Design the floor of a puck feeder, which also ties its cylinder, magazine and post together.

Distances run level from the magazine's axis, toward the conveyor or away from it:
1. The conveyor's side is 19.5 mm toward. Nothing may touch it.
2. The cylinder's mount butts on the floor piece 66.5 mm away. It has one M5 screw, 12.5 mm below the floor, and a tongue 5.8 wide underneath that keeps it upright.
3. The magazine's two legs stand 25.1 mm apart, astride the piece. Each has an M4 screw on the magazine's axis, 12.5 mm below the floor.
4. The post, a 25 x 25 mm extruded profile with an M5 core thread, has its axis 25.5 mm away. Its top is 22.5 mm below the floor. It may not turn.
5. Pucks, 24 across, slide over the top, so nothing may stand out of it.
6. The cylinder pushes with 121 N, 20 mm above the mount's screw.

60 a year.

The legs' spacing, the side screws, the tongue and the core screw all suit a 25 x 25 profile with 6 mm slots. I saw 85 mm of it in 6063-T6, which leaves 1 mm to the conveyor. Side slots take the magazine's nuts, the lower slot takes the tongue, and the core is tapped M5, 16 deep, for the mount.

The legs leave a 25 mm profile only 0.1 mm of play, and it can come from the press 0.2 mm oversize, which is 0.1 mm too wide to go between them. So I have the sides skimmed to 24.9 mm, 25.0 at most, over the 33 mm next to the conveyor. At 24.9 the legs have 0.2 mm of play.

The cylinder's push tries to tip the mount about the beam's lower edge. The core screw then pulls 121 x 32.5 / 12.5 = 315 N, little for an M5.

The post comes from below, into a housing 25.3 wide and 2.5 deep, whose walls keep the beam from swinging on its single screw. That screw goes down from the top. I counterbore 9 mm wide and 7 deep, to the slot's floor, so a 5 mm head lies 2 mm below the floor. The profile is anodised last.

The part in CadQuery (millimetres):

```python
"""Feeder beam. Along z from the cylinder's end; the pucks slide on its -y face."""

from math import sqrt
import cadquery as cq

CLEAR = {3: 3.4, 4: 4.5, 5: 5.5}
CBORE = {3: 6.0, 4: 8.0, 5: 9.0}
PLANKS = 4
SLOT_PITCH = 50
SLOT_W = 6
SLOT_LIP = 2
SLOT = [SLOT_PITCH / 2 + i * SLOT_PITCH for i in range(2 * PLANKS)]
BAR, BAR_R, BAR_SLOT_DEPTH, BAR_ROOM, BAR_WEB, BAR_MOUTH, BAR_CORE = 25, 2, 7, 15, 2, 8, 4.2
CORE_TAP = 16
BELT_Y = SLOT[4]
BEAM_FRONT = BELT_Y - BAR / 2
STAND_OFF = 1
FEED_BEAM_L = 85
FEED_BEAM_Y = BEAM_FRONT - STAND_OFF - FEED_BEAM_L
FEED_POST_Y = 167.5
HOUSING_W, HOUSING_H = BAR + 0.3, 2.5  # the post, as extruded, is let into the beam, so that neither can turn on the other
SKIM_W, SKIM_L = 24.9, 33  # width 25.0 at most between the magazine's legs; the profile can come 0.2 oversize


def counterbored(plane, size, sink, depth):
    head = plane.circle(CBORE[size] / 2).extrude(-sink)
    shank = plane.circle(CLEAR[size] / 2).extrude(-depth, combine=False)
    return head.union(shank)


def bar(length):
    face, web = BAR / 2, BAR_WEB / sqrt(2)
    floor, lip = face - BAR_SLOT_DEPTH, face - SLOT_LIP
    flank = [(BAR_MOUTH / 2, face), (SLOT_W / 2, face - 0.8), (SLOT_W / 2, lip), (BAR_ROOM / 2, lip), (BAR_ROOM / 2, BAR_ROOM / 2 + web), (floor - web, floor)]
    slot = cq.Workplane("XY").polyline(flank[::-1] + [(-x, y) for x, y in flank]).close().extrude(length)
    body = cq.Workplane("XY").rect(BAR, BAR).extrude(length).edges("|Z").fillet(BAR_R)
    for i in range(4):
        body = body.cut(slot.rotate((0, 0, 0), (0, 0, 1), 90 * i))
    return body.cut(cq.Workplane("XY").circle(BAR_CORE / 2).extrude(length))


beam = bar(FEED_BEAM_L)
beam = beam.cut(cq.Workplane("XY").circle(5 / 2).extrude(CORE_TAP))

post_z = FEED_POST_Y - FEED_BEAM_Y
front = cq.Workplane("XZ", origin=(0, -BAR / 2, post_z))
beam = beam.cut(counterbored(front, 5, BAR_SLOT_DEPTH, BAR))

housing = cq.Workplane("XZ", origin=(0, BAR / 2, post_z)).rect(BAR, HOUSING_W).extrude(HOUSING_H)
beam = beam.cut(housing)

skim = (
    cq.Workplane("XY", origin=(0, 0, FEED_BEAM_L))
    .rarray(SKIM_W + BAR, 1, 2, 1)
    .rect(BAR, 2 * BAR)
    .extrude(-SKIM_L)
)
beam = beam.cut(skim)  # skims both sides

result = beam
```
